- Window for a tilting camera at the nose of an underwater vehicle. The camera looks from 45° below level to 60° above, so the view must be clear over that whole arc.
- It is bonded to a ring whose flat seat is the datum plane. The ring has a recess 130.3 mm across and 2 mm deep, and a 98 mm bore.
- Ahead of the datum, camera, servo and tray stay within 48 mm of a point on the axis 6 mm ahead of it.
- Outside pressure: 0.098 MPa at 10 m. Fresh and sea water, sunlight on a quay.
- Two a year; no budget for an injection mould.

A hemisphere covers the whole tilt arc without a joint in view and carries outside pressure as plain compression. Acrylic is clear and forms hot, so sheet is drawn into a polished hollow tool. That suits two a year.

The shell is 112 mm outside with a mean wall of 3.3 mm, which leaves over 4 mm round the moving parts. Its membrane stress at 10 m is 0.098 × 54 / (2 × 3.3) = 0.8 MPa. Forming thins the crown, perhaps to 2 mm, and even there it is about 1.3 MPa.

Only the outer face takes the tool's shape. The rim is therefore routed to 130 mm to centre the dome in its recess, and the flange is faced from behind to 3 mm, so the seat is flat however the sheet has stretched. A 3 mm radius leads from flange into shell and avoids a sharp corner at the root.

The part in CadQuery (millimetres):

```python
"""Dome."""

import math

import cadquery as cq

DOME_RIM_D, DOME_D, DOME_LIP_R = 130, 112, 3  # the side that the tool forms: rim, shell, and the radius at its root
DOME_WALL = 3.3  # the mean: a formed dome is thicker at its root (5.6) and thinner at its crown
DOME_FLANGE = 3  # faced from behind, so that the seat is flat however the sheet has thinned
DOME_RISE = DOME_FLANGE + DOME_LIP_R

outer, inner, root, back = DOME_D / 2, DOME_D / 2 - DOME_WALL, DOME_D / 2 + DOME_LIP_R, DOME_FLANGE - DOME_WALL
diagonal = math.sqrt(0.5)

dome = (
    cq.Workplane("XZ")
    .moveTo(root, back)
    .lineTo(DOME_RIM_D / 2, back)
    .lineTo(DOME_RIM_D / 2, DOME_FLANGE)
    .lineTo(root, DOME_FLANGE)
    .tangentArcPoint((outer, DOME_RISE), relative=False)
    .threePointArc((outer * diagonal, DOME_RISE + outer * diagonal), (0, DOME_RISE + outer))
    .lineTo(0, DOME_RISE + inner)
    .threePointArc((inner * diagonal, DOME_RISE + inner * diagonal), (inner, DOME_RISE))
    .tangentArcPoint((root, back), relative=False)
    .close()
    .revolve(360, (0, 0, 0), (0, 1, 0))
    .cut(cq.Workplane("XY").circle(DOME_RIM_D).extrude(-DOME_WALL))  # the faced seat
)

result = dome
```
